This foot joins one leg of a lifting yoke to the flank of a magnet body. The flank is the plane y = 0 and its row of holes is z = 0: M16 threads, 34 mm deep, at x = -60, 0 and 60 mm, and 16 mm dowel holes, 26 mm deep, at x = ±30 mm. The flank is flat up to z = 38. The leg is a plate 20 mm thick and 166 mm wide, welded on from above; its lower edge is at z = 43 and its middle plane at y = 12. It pulls straight up with 27 kN in use and 54 kN at proof load. A guard tube passes 56 mm out from the flank at z = 29. The magnet works outdoors, and 120 feet are needed a year.

Shear settles this joint. Three M16 screws with some 90 kN of preload each, at a friction of 0.15, hold about 40 kN: enough for 27 kN, not for 54 kN. Two 16 mm dowels therefore carry the load, at 54,000 / (2 x 201) = 134 MPa in the proof test. One hole is round and the other 1.2 mm longer along x, which forgives an error in pitch while both still bear upward. A 5 mm hole behind each dowel vents it.

The foot is milled from S355 bar, which welds well to the leg: 170 mm long, 45 mm deep and 55 mm high, with 11 mm left to the guard tube. The screw heads are sunk in bores 26 mm wide and 17 mm deep.

A pad 10 mm high and 22 mm deep brings the weld up to the leg. Its outer edge is flush with the leg's outer face and falls away at 45°.

The model, in build123d:

```python
"""Yoke foot. Its back lies on y = 0, with the screws on z = 0."""

from build123d import *

BODY_W = 380
CLEAR = {3: 3.4, 4: 4.5, 5: 5.5, 6: 6.6, 8: 9, 10: 11, 12: 13.5, 16: 17.5}  # ISO 273 medium
UPRIGHT_T, UPRIGHT_Y = 20, 192  # thickness, and the inner face
FOOT_L, FOOT_W, FOOT_LOW, FOOT_TOP, FOOT_PAD = 170, 45, 53, 108, 10
FOOT_SCREW_Z, FOOT_SCREW_XS, FOOT_DOWEL_XS = 75, (-60, 0, 60), (-30, 30)
FOOT_BORE, FOOT_BORE_H = 26, 17
DOWEL_D = 16
DOWEL_SLIP = 0.05
DOWEL_DEPTH = 26
DOWEL_VENT = 5
DOWEL_SLOT, DOWEL_LEAD = 1.2, 1  # the foot's second hole is longer by as much, for the error in pitch


def dowel_seats():
    """One round and one long, seen from the foot's back."""
    with BuildSketch(Plane.XZ) as seats:
        with Locations((FOOT_DOWEL_XS[0], 0)):
            Circle((DOWEL_D + DOWEL_SLIP) / 2)
        with Locations((FOOT_DOWEL_XS[1], 0)):
            SlotCenterToCenter(DOWEL_SLOT, DOWEL_D + DOWEL_SLIP)
    return seats.sketch


low, top = FOOT_LOW - FOOT_SCREW_Z, FOOT_TOP - FOOT_SCREW_Z
pad = UPRIGHT_Y + UPRIGHT_T - BODY_W / 2
with BuildPart() as foot:
    with BuildSketch(Plane.YZ):
        Polygon((0, low), (FOOT_W, low), (FOOT_W, top), (pad + FOOT_PAD, top), (pad, top + FOOT_PAD), (0, top + FOOT_PAD), align=None)
    extrude(amount=FOOT_L / 2, both=True)
    extrude(dowel_seats(), -DOWEL_DEPTH, mode=Mode.SUBTRACT)
    chamfer([edge for mouth in foot.faces().sort_by(Axis.Y)[0].inner_wires() for edge in mouth.edges()], DOWEL_LEAD)
    with Locations(Plane((0, FOOT_W, 0), x_dir=(1, 0, 0), z_dir=(0, 1, 0))):
        with Locations(*[(x, 0) for x in FOOT_SCREW_XS]):
            CounterBoreHole(CLEAR[16] / 2, FOOT_BORE / 2, FOOT_BORE_H)
        with Locations(*[(x, 0) for x in FOOT_DOWEL_XS]):
            Hole(DOWEL_VENT / 2)

result = foot.part
```
